Between a clamp screw and the underside of a wooden table we need a pad that spreads the force and doesn't turn with the screw.

Datum: the plane where the screw's shoulder, 10 mm across, pushes up on the pad. Above it the screw has a tip 6 mm across and 6.5 mm long, whose last 3 mm are then riveted to a head 8.5 mm wide and 1.5 mm high; 3.5 mm of the tip stay under the head. The pad must be free to turn and tilt a little on that tip, and the head must never touch the table.

The screw stands 22 mm in from the table's edge, where an iron frame passes. With the thickest table there are 9 mm of height for the pad. The force is 3,000 N. Kitchen damp; 50,000 a year.

A dished steel pressing fits: the floor takes the screw and the raised rim takes the table. It is blanked, dished and pierced from 3 mm S355 sheet, then tumbled, which takes off burrs that would scratch, and zinc plated.

At 38 mm across, the pad stays 3 mm inside the frame. It is 8 mm high, so the rim stands 3 mm above the riveted head, whose top is 5 mm above the datum.

The hole is 6.4 mm for the 6 mm tip. With 0.5 mm of height to spare above the 3 mm floor, the pad can turn and settle on an uneven table.

The bends are generous, so the sheet forms without tearing, but they leave a flat contact ring only from about 32 to 38 mm across. That is some 330 mm², or 9 MPa at full force: enough to dent softwood, and to mark oak or beech, which bear about 7 MPa across the grain. The dent would be underneath, out of sight.

CAD program (FreeCAD, mm):

```python
"""Swivel pad."""

from math import cos, pi, sin, sqrt, tan

import FreeCAD as App
import Part
from FreeCAD import Vector

PAD_D, PAD_T, PAD_H, PAD_FLOOR_D, PAD_HOLE = 38, 3, 8, 17, 6.4


def pad_line(lift):
    """The ends and middles of the two bends in the dished section of the swivel pad, from its axis to its rim."""
    floor, rise = PAD_FLOOR_D / 2 - lift * tan(pi / 8), PAD_H - PAD_T
    lower_r, upper_r = 3 * PAD_T - lift, 2 * PAD_T + lift
    lower, upper = lower_r * tan(pi / 8), upper_r * tan(pi / 8)
    return [
        Vector(floor - lower, 0, lift),
        Vector(floor - lower + lower_r * sin(pi / 8), 0, lift + lower_r * (1 - cos(pi / 8))),
        Vector(floor + lower / sqrt(2), 0, lift + lower / sqrt(2)),
        Vector(floor + rise - upper / sqrt(2), 0, rise + lift - upper / sqrt(2)),
        Vector(floor + rise + upper - upper_r * sin(pi / 8), 0, rise + lift - upper_r * (1 - cos(pi / 8))),
        Vector(floor + rise + upper, 0, rise + lift),
    ]


under, top = pad_line(0), pad_line(PAD_T)

hole_under, hole_top = Vector(PAD_HOLE / 2, 0, 0), Vector(PAD_HOLE / 2, 0, PAD_T)
rim_under, rim_top = Vector(PAD_D / 2, 0, PAD_H - PAD_T), Vector(PAD_D / 2, 0, PAD_H)

section = [
    Part.LineSegment(hole_under, under[0]),
    Part.Arc(under[0], under[1], under[2]),
    Part.LineSegment(under[2], under[3]),
    Part.Arc(under[3], under[4], under[5]),
    Part.LineSegment(under[5], rim_under),
    Part.LineSegment(rim_under, rim_top),
    Part.LineSegment(rim_top, top[5]),
    Part.Arc(top[5], top[4], top[3]),
    Part.LineSegment(top[3], top[2]),
    Part.Arc(top[2], top[1], top[0]),
    Part.LineSegment(top[0], hole_top),
    Part.LineSegment(hole_top, hole_under),
]
profile = Part.Face(Part.Wire([curve.toShape() for curve in section]))
pad = profile.revolve(Vector(0, 0, 0), Vector(0, 0, 1), 360)

result = pad
Part.show(result)
```
